A scrubbing deck hangs from a robot's frame on two pairs of parallel links, so that it stays level as it moves up and down. Design the link; 2,400 are needed a year.

From the frame pivot as datum:
- The deck pivot lies 147.9 mm ahead and 25 mm below, with the brushes on the floor.
- Both pivots are 10 mm shoulder screws. Each turns in a flanged polymer bush: 12 mm outside, 9 mm long, with a flange 18 mm across and 1 mm thick.
- The frame's and the deck's faces are 9 mm apart. One bush's flange faces each, with 0.5 mm of play.
- The other link of the pair runs parallel, never nearer than 38 mm between centre lines.

If the deck hits an obstacle, a link takes 1,090 N along its length. Turning adds 30 N sideways. Brush water wets it constantly.

The pivots are √(147.9² + 25²) = 150 mm apart, and nothing asks the link to leave a flat plane. So it is a laser-cut strip of 304, which stands the water without a coating that could fill the bush seats.

The 9 mm gap, less two flanges and two plays, leaves 6 mm for the plate. The strip is 26 mm wide with round ends, so 7 mm of metal surrounds each 12 mm seat, and 12 mm stays free to the next link.

At the eye, 1,090 N on (26 − 12) × 6 mm² is 13 MPa. The plate backs only 6 mm of the bush's length, which carries 1,090 / (10 × 6) = 18 MPa. Sideways, 30 N × 75 mm bends the same section to 27 MPa.

The seats are reamed after cutting, because a laser edge is too rough and tapered for a press fit. Tumbling takes off the burrs.

The model, in CadQuery:

```python
"""Deck link, laid flat: the frame pivot is at the origin, and x runs along the link to the deck pivot."""

import cadquery as cq

LINK = 150
LINK_T = 6
BUSH = (10, 12, 18, 1, 9)  # bore, outside, flange, its thickness, length

link = (
    cq.Workplane("XY")
    .center(LINK / 2, 0)
    .slot2D(LINK + 26, 26)
    .extrude(LINK_T)
    .cut(
        cq.Workplane("XY")
        .pushPoints([(0, 0), (LINK, 0)])
        .circle(BUSH[1] / 2)
        .extrude(LINK_T)
    )
)

result = link
```
